- Carries a rover's driven axle and its reducer on a steel plate.
- Datum: the plate's outer face, on the axle; plus is outward.
- Plate: 8 mm thick, 82 mm bore that may be slightly distorted, M8 threads on a 72 mm square, 5 mm dowel 51 mm from the axis. Its edges are 50 mm away on three sides and 100 mm on the dowel's.
- Two 6005 bearings (47 x 12), at -2 to 10 and 34 to 46, with a spacer between their outer rings.
- Circlip 47 x 1.75 outside them, then a seal 52 x 7.
- Reducer face at -16: 50 mm pilot, four M5 on 70 mm.
- A 38 mm shaft nut behind the inner bearing, tightened from behind with a 45 mm socket.
- The wheel's hub starts at 62.5.
- Load: 1.8 kN on the outer bearing, 64 N m of tilting, 55 N m of torque.
- Spray and mud; 400 a year.

Both bearings must share one axis, so both seats are bored in one chucking, from 6061-T6 bar. The bore runs at 47 mm from a shoulder at -2 to the circlip's groove at 46, and opens to 52 mm for the seal.

The shoulder is a throat 42 mm wide and only 3 mm long. Behind it the bore is 50 mm, which centres the reducer and gives the nut's socket room.

The nose is 60 mm across and 59 mm long, 3.5 mm short of the hub. Where it leaves the flange, 64 N m gives about 5 MPa.

The 10 mm flange has three flats 47 mm from the axis, which keep it inside the plate's near edges. The fourth side stays round, for the dowel, which lets the housing fit only one way. Pilot and dowel hole have 0.4 mm of play, for the distorted plate. An O-ring groove 1.5 mm deep, in the flange's face, squeezes a 2 mm cord by 25%.

CAD program (CadQuery, mm):

```python
"""Bearing housing."""

import cadquery as cq

PLATE_Y = 188
PILOT_D, PILOT_L, FLANGE_R, FLANGE_FLAT, FLANGE_T, BOLT_SQUARE = 82, 16, 60, 47, 10, 72
WELD_PLAY = 0.4  # on pilot and dowel: the drive plate is machined before it is welded
RING_BORE = 85
RING_GROOVE = (2.5, 1.5)
DOWEL_R = 51
DOWEL_D = 5
NOSE_D, NOSE_L, THROAT_D, THROAT_L, TAP_DEPTH = 60, 59, 42, 3, 14  # the lock nut stands out of the short throat, where its 45 mm socket has room
BEARING_D = 47
BEARING_W = 12
BEARING_SPAN = 36
BEARING_IN = 2
CLIP_D = 49.5
CLIP_SLOT = 1.85
SEAL_D = 52
SEAL_W = 7
HOUSING_Y = PLATE_Y
BEARING_Y = (HOUSING_Y - BEARING_IN, HOUSING_Y - BEARING_IN + BEARING_SPAN)
CLIP_Y = BEARING_Y[1] + BEARING_W
MOUNT_PCD = 70
REGISTER_D = 50


def housing_profile():
    pilot, seat, nose, groove = (PILOT_D - WELD_PLAY) / 2, BEARING_D / 2, NOSE_D / 2, CLIP_Y - HOUSING_Y
    outside = [(pilot - 1, -PILOT_L), (pilot, 1 - PILOT_L), (pilot, 0), (FLANGE_R, 0), (FLANGE_R, FLANGE_T), (nose + 3, FLANGE_T), (nose, FLANGE_T + 3), (nose, NOSE_L - 1), (nose - 1, NOSE_L)]
    seal, floor, throat = SEAL_D / 2, NOSE_L - SEAL_W, -BEARING_IN - THROAT_L
    inside = [(seal + 0.5, NOSE_L), (seal, NOSE_L - 1), (seal, floor), (seat + 0.5, floor), (seat, floor - 1), (seat, groove + CLIP_SLOT), (CLIP_D / 2, groove + CLIP_SLOT), (CLIP_D / 2, groove), (seat, groove),
              (seat, -BEARING_IN), (THROAT_D / 2, -BEARING_IN), (THROAT_D / 2, throat), (REGISTER_D / 2, throat), (REGISTER_D / 2, 0.5 - PILOT_L), (REGISTER_D / 2 + 0.5, -PILOT_L)]
    return outside, inside


outside, inside = housing_profile()
flats = (
    cq.Workplane("XY", origin=(-FLANGE_FLAT, 0, 0))
    .box(2 * FLANGE_R, 2 * FLANGE_FLAT, 4 * NOSE_L, centered=(False, True, True))
)
ring_groove = (
    cq.Workplane("XY")
    .circle(RING_BORE / 2 + RING_GROOVE[0])
    .circle(RING_BORE / 2)
    .extrude(RING_GROOVE[1])
)
mount = cq.Workplane("XY", origin=(0, 0, -PILOT_L))
threads = mount.polarArray(MOUNT_PCD / 2, 0, 360, 4).circle(5 / 2).extrude(TAP_DEPTH)  # M5
tap_drills = (
    cq.Workplane("XY", origin=(0, 0, -PILOT_L))
    .polarArray(MOUNT_PCD / 2, 0, 360, 4)
    .circle(4.2 / 2)
    .extrude(TAP_DEPTH + 2)
)

result = (
    cq.Workplane("XZ")
    .polyline(outside + inside)
    .close()
    .revolve(360, (0, 0, 0), (0, 1, 0))
    .intersect(flats)
    .copyWorkplane(cq.Workplane("XY", origin=(0, 0, FLANGE_T)))
    .rarray(BOLT_SQUARE, BOLT_SQUARE, 2, 2)
    .hole(9)
    .pushPoints([(DOWEL_R, 0)])
    .hole(DOWEL_D + WELD_PLAY)
    .cut(ring_groove)
    .cut(threads)
    .cut(tap_drills)
)
```
